Sizes in mm: x from the craft's centre line, y from its nose, z from the floor.

- Job: guides and holds a small quadcopter's slide-in lithium battery, clamps a circuit board below it and carries two above it. It must not feed a flame.
- Battery: enters from the rear. At y 125 it is 34 wide, z 20.7 to 42.8; each side tapers 0.5° to its nose at y 57.
- Its two sprung hooks reach x ±18.5, z 32 to 37.6, with their rear faces at y 122.4. They spring in 1.5. Finger keys behind them need the sides open from y 126 back, z 30 to 40.
- Power plug: 16 x 5, centred at z 34; its flanges straddle a wall at y 53 to 54.
- Lower board: top at z 15.6; 1.4 screws go down through tray and board into the hull at (±14, 58) and (±14, 126.6), and up into the tray at (±12.3, 75) and (12.3, 101.2).
- Upper boards: underside at z 44; 1.4 screws at (±13.2, 51.4), (±18.8, 77), (±18.8, 113.6).
- Hull inside, upper half: x ±21, narrowing to ±20 at y 126.
- Load: 83 g battery at 50 g, 41 N rearward.
- 100,000 a year.

A lithium pack calls for a flame-retardant grade, so the tray is moulded in PC-ABS V0 with 1 mm walls. Every notch in the walls opens at the rim, so the tool needs no slides.

Each hook catches a post left standing between two notches, 0.15 behind the hook. The wall there is thickened to 2.1 x 3.3. With 20 N acting 3.2 above its foot, the post sees 17 MPa.

Two rails under the pack follow its taper. At the front, two hoods funnel its nose to about a quarter of a millimetre, so that it meets the plug straight. Pillars of the mould form them through windows in the floor.

Bosses reach down to the lower board; others hang from the rim for the upper ones. Three 16 x 18 openings in the floor save about 1 g.

CAD program (CadQuery, mm):

```python
"""Battery tray."""

import math
import cadquery as cq

WALL = 1.0
GAP = 0.05  # bond line
DRAFT = 0.6
PILOT, CLEAR, HEAD_ROOM, BOSS = 1.1, 1.6, 3.0, 3.2  # for 1.4 thread-forming screws
BOARD = 1.0
LENGTH = 138.6
PACK_Z = 20.7
PACK_FRONT = 57
PACK_JOINT = 126
PACK_DRAFT = 0.5
LATCH_Z = 34.8
LATCH_KEY = (6.2, 9)
HOOK_Y = (119.6, 122.4)
HOOK_H = 5.6
PLUG = (16, 5)
PLUG_Z = 34
TRAY_Z, TRAY_FRONT, TRAY_BACK, TRAY_IN, DECK = 19.45, 53, 132, 17.35, 44
HOOD_Y, HOOD_X, HOOD_Z, HOOD_MOUTH = (61.4, 65, 69), (12.5, 16.85), 42.5, 43.5  # two hoods gather the pack's nose to 0.25: from y, ramp from y, to y; edge and side wall; ceiling, at the mouth
CATCH_X = 19.6  # the outside of the posts behind the hooks
MAIN_Z = 14.6
CORE_SCREWS = [(14, 58), (14, 126.6)]
SINK_SCREWS = [(-12.3, 75), (12.3, 75), (12.3, 101.2)]
MOTOR_BOARD_SCREWS = [(18.8, 77), (18.8, 113.6)]
GNSS_SCREWS = [(13.2, 51.4)]


def slope(degrees):
    return math.tan(math.radians(degrees))


def posts(points, z, d, length, way=1, draft=DRAFT):
    """Round bosses, or the core pins of holes: d across at the root, narrowing along way (1 up, -1 down)."""
    cone = cq.Solid.makeCone(d / 2, d / 2 - length * slope(draft), length, dir=cq.Vector(0, 0, way))
    return cq.Workplane("XY", origin=(0, 0, z)).pushPoints(points).eachpoint(lambda loc: cone.moved(loc))


def inset(points, by):
    """A counter-clockwise outline with each side moved inward."""
    out = []
    for a, b, c in zip(points[-1:] + points[:-1], points, points[1:] + points[:1]):
        p = cq.Vector(b[0] - a[0], b[1] - a[1], 0).normalized()
        q = cq.Vector(c[0] - b[0], c[1] - b[1], 0).normalized()
        k = by / (1 + p.dot(q))
        out.append((b[0] - (p.y + q.y) * k, b[1] + (p.x + q.x) * k))
    return out


def prism(points, z0, z1, draft=0.0, plane="XY"):
    """The counter-clockwise outline at z0, drawn out to z1 and narrowing by the draft."""
    root = cq.Workplane(plane).workplane(offset=z0).polyline(points).close()
    if not draft:
        return root.extrude(z1 - z0)
    by = (z1 - z0) * slope(draft)
    return root.workplane(offset=z1 - z0).polyline(inset(points, by)).close().loft(ruled=True)


def block(x0, x1, y0, y1, z0, z1, draft=0.0):
    """A box, whose sides lean in from z0 to z1."""
    return prism([(x0, y0), (x1, y0), (x1, y1), (x0, y1)], z0, z1, draft)


def both(points):
    """The points, and their twins on the craft's other side."""
    return points + [(-x, y) for x, y in points]


def tray_tub(wall=0.0, top=DECK):
    """The battery tray's outside; with a wall, the bay in it."""
    half = TRAY_IN + WALL - wall
    return block(-half, half, TRAY_FRONT + wall, TRAY_BACK + 8 * wall, TRAY_Z + wall, top, -0.5)


def tray_notches():
    hook = LATCH_Z - HOOK_H / 2 - 0.4
    sides = [
        (80.5, 110.5, 24.5),
        (HOOK_Y[0] - 0.6, HOOK_Y[1] + 0.15, hook),
        (PACK_JOINT - 0.1, 150, LATCH_Z - LATCH_KEY[1] / 2 - 1),
        (HOOK_Y[0] - 1.8, 150, hook + HOOK_H + 1.4),
    ]
    plug = block(-PLUG[0] / 2 - GAP, PLUG[0] / 2 + GAP, 50, 56, PLUG_Z - PLUG[1] / 2 - GAP, DECK + 1, -0.5)
    return [block(-22, 22, a, b, z, DECK + 1, -DRAFT) for a, b, z in sides] + [plug]


def hood_room():
    """The funnel under a hood. A pillar of the mould forms it through a window in the floor."""
    (front, knee, back), (edge, side) = HOOD_Y, HOOD_X
    plan = [
        (edge - 0.3, front - 0.3),
        (side, front - 0.3),
        (side, knee),
        (TRAY_IN + 0.3, back + 0.3),
        (edge - 0.3, back + 0.3),
    ]
    ceiling = [
        (front - 1, 0),
        (back + 1, 0),
        (back + 1, HOOD_MOUTH),
        (back, HOOD_MOUTH),
        (knee, HOOD_Z),
        (front - 1, HOOD_Z),
    ]
    return prism(plan, TRAY_Z - 0.5, DECK, 0.5).intersect(prism(ceiling, 0, 20, plane="YZ"))


def hood():
    (front, _, back), (edge, _) = HOOD_Y, HOOD_X
    return block(edge, TRAY_IN + 0.6, front, back, TRAY_Z + 0.5, HOOD_MOUTH + WALL, 0.5).cut(hood_room())


def catch_post():
    """Thickens the wall behind a hook, and runs down into the wall below."""
    profile = [
        (TRAY_Z + 6, TRAY_IN + 0.5),
        (TRAY_Z + 6, TRAY_IN + WALL),
        (LATCH_Z - 4, CATCH_X - 0.1),
        (DECK, CATCH_X + 0.05),
        (DECK, TRAY_IN + 0.5),
    ]
    return prism(profile, HOOK_Y[1] - 1.5, PACK_JOINT + 1, plane="ZX")


def make_battery_tray():
    under = MAIN_Z + BOARD
    tray = tray_tub().union(catch_post().mirror("YZ", union=True))
    for notch in tray_notches():
        tray = tray.cut(notch)

    # The bosses that hang at the rim and carry the upper boards.
    tray = tray.union(posts(both(MOTOR_BOARD_SCREWS), DECK, BOSS + 0.2, 5, -1, 1))
    tray = tray.union(posts(both(GNSS_SCREWS), DECK, BOSS + 0.8, 5, -1, 1))

    tray = tray.cut(tray_tub(WALL, DECK + 1)).cut(block(-20, 20, TRAY_BACK, LENGTH, 0, DECK))
    tray = tray.union(posts(both(CORE_SCREWS), under, HEAD_ROOM + 1.8, TRAY_Z - under + 0.2, draft=-1))
    tray = tray.union(posts(SINK_SCREWS, under, BOSS, TRAY_Z - under + 0.2, draft=-1))

    rise, end = (PACK_JOINT - PACK_FRONT) * slope(PACK_DRAFT), PACK_JOINT - WALL - 0.5
    rail = prism(
        [
            (PACK_FRONT, TRAY_Z + 0.5),
            (end + 0.4, TRAY_Z + 0.5),
            (end, PACK_Z - GAP),
            (PACK_FRONT, PACK_Z - 2 * GAP + rise),
        ],
        9.2,
        10.4,
        plane="YZ",
    )
    tray = tray.union(rail.mirror("YZ", union=True))  # rails

    window = hood_room().intersect(block(0, 20, 0, LENGTH, 0, TRAY_Z + 2 * WALL))
    tray = tray.cut(window.mirror("YZ", union=True))
    tray = tray.union(hood().mirror("YZ", union=True))

    openings = (
        cq.Workplane("XY", origin=(0, 0, TRAY_Z - 1))
        .pushPoints([(0, y) for y in (70, 92, 114)])
        .rect(16, 18)
        .extrude(3)
        .edges("|Z")
        .fillet(2)
    )
    clearance = (
        cq.Workplane("XY", origin=(0, 0, under - 1))
        .pushPoints(both(CORE_SCREWS))
        .circle(CLEAR / 2)
        .extrude(3)
    )
    return (
        tray.cut(openings)
        .cut(posts(both(CORE_SCREWS), under + WALL, HEAD_ROOM, 5, draft=-DRAFT))
        .cut(posts(SINK_SCREWS, under, PILOT, 3.9))
        .cut(clearance)
        .cut(posts(both(MOTOR_BOARD_SCREWS + GNSS_SCREWS), DECK, PILOT, 3.8, -1))
    )


result = make_battery_tray()
```
